Under a motorcycle's headlight, the left and right crash bars meet at a bracket. This part hangs from the bracket and is gripped between the two bars' end plates.

- Datum: the bars' common axis at the centre plane.
- The end plates lie flat on both sides of the part. Two M8 screws cross all three, 27 mm ahead and 14 mm up, and 27 mm behind and 9 mm up.
- The end plates have fore-and-aft slots. The part must give 3 mm of adjustment up and down.
- The end plates reach 24.5 mm up.
- The bracket's underside is 29 mm up, from 37 to 13 mm ahead. The part is welded to it.
- In a fall, up to 450 N acts sideways at the datum.
- Rain and salt; 600 a year.

Gripped on both faces, this part wants to be a flat plate: 4 mm S355, laser cut and tumbled.

The worst section is at the weld under the bracket. There 450 N with a 29 mm arm gives 13 Nm, and 24 mm of welded width by 4 mm has a section modulus of 64 mm³, so the bending stress is about 204 MPa. The weld's middle is also 25 mm ahead of the datum, so the same force twists the section with 11 Nm, which adds about 98 MPa of shear. Together that is √(204² + 3 × 98²), or about 265 MPa. That is safe in S355, but mild steel would yield.

Two upright slots, 9 x 15 mm, cross the end plates' slots and give the 3 mm each way. Round the screws the outline forms lobes that back the end plates where they are squeezed.

Only the front part rises to the bracket. Its top edge is 32 mm long, a little longer than the bracket is deep, so the weld can run the full 24 mm on both faces. Above the end plates 4.5 mm stays free for the bead, but only at mid-adjustment. With the end plates 3 mm up, 1.5 mm is left, and a bead with 3 mm legs is 1.5 mm too big. So the end plates' designer is asked to cut their top edge 2 mm lower, to 22.5 mm up; that leaves 3.5 mm for this bead at the top of the adjustment. The M8 washers, 16 mm across, reach 22 mm up and still lie wholly on the end plates. Without this cut the end plates can go only 1.5 mm up. This part's own shape stays the same.

The part in OpenSCAD (millimetres):

```openscad
// Bracket web. From the datum, x runs rearward and y up; the centre plane is at z = 2.

$fn = 96;

plate_t = 4;
m8_hole = 9;
nose_screws = [[-27, 14], [27, 9]];
nose_lobes = [[-42, 5, 14], [-25, -4, 6], [-20, -18, 10], [14, -18, 10], [39, 2, 10], [39, 21, 10], [-2, 21, 4]];  // x, y, radius
bracket_rise = 29;
nose_slot = 15;  // crossed slots under the washers take 3 mm of welding error each way
web_outline = concat(nose_lobes, [[-10, bracket_rise, 2], [-42, bracket_rise, 5]]);
slant = 90;

function xy(corner) = [corner[0], corner[1]];

// Arc of the corner's radius, tangent to the edges from before and to after
function corner_arc(before, corner, after) =
    let (
        way_in = xy(corner) - xy(before),
        way_out = xy(after) - xy(corner),
        radius = corner[2],
        heading = atan2(way_in[1], way_in[0]),
        turn = atan2(cross(way_in, way_out), way_in * way_out),
        side = sign(turn),
        setback = radius * tan(abs(turn) / 2),
        centre = xy(corner)
            - setback * [cos(heading), sin(heading)]
            + side * radius * [-sin(heading), cos(heading)],
        steps = ceil($fn * abs(turn) / 360)
    )
    [for (i = [0 : steps])
        let (a = heading - side * 90 + turn * i / steps)
        centre + radius * [cos(a), sin(a)]];

module rounded_polygon(corners) {
    n = len(corners);
    polygon([
        for (i = [0 : n - 1])
            each corner_arc(corners[(i + n - 1) % n], corners[i], corners[(i + 1) % n])
    ]);
}

module slot(length, diameter) {
    hull()
        for (side = [-1, 1])
            translate([side * (length - diameter) / 2, 0])
                circle(d = diameter);
}

linear_extrude(height = plate_t)
    difference() {
        rounded_polygon(web_outline);
        for (screw = nose_screws)
            translate(screw)
                rotate(slant)
                    slot(nose_slot, m8_hole);
    }
```
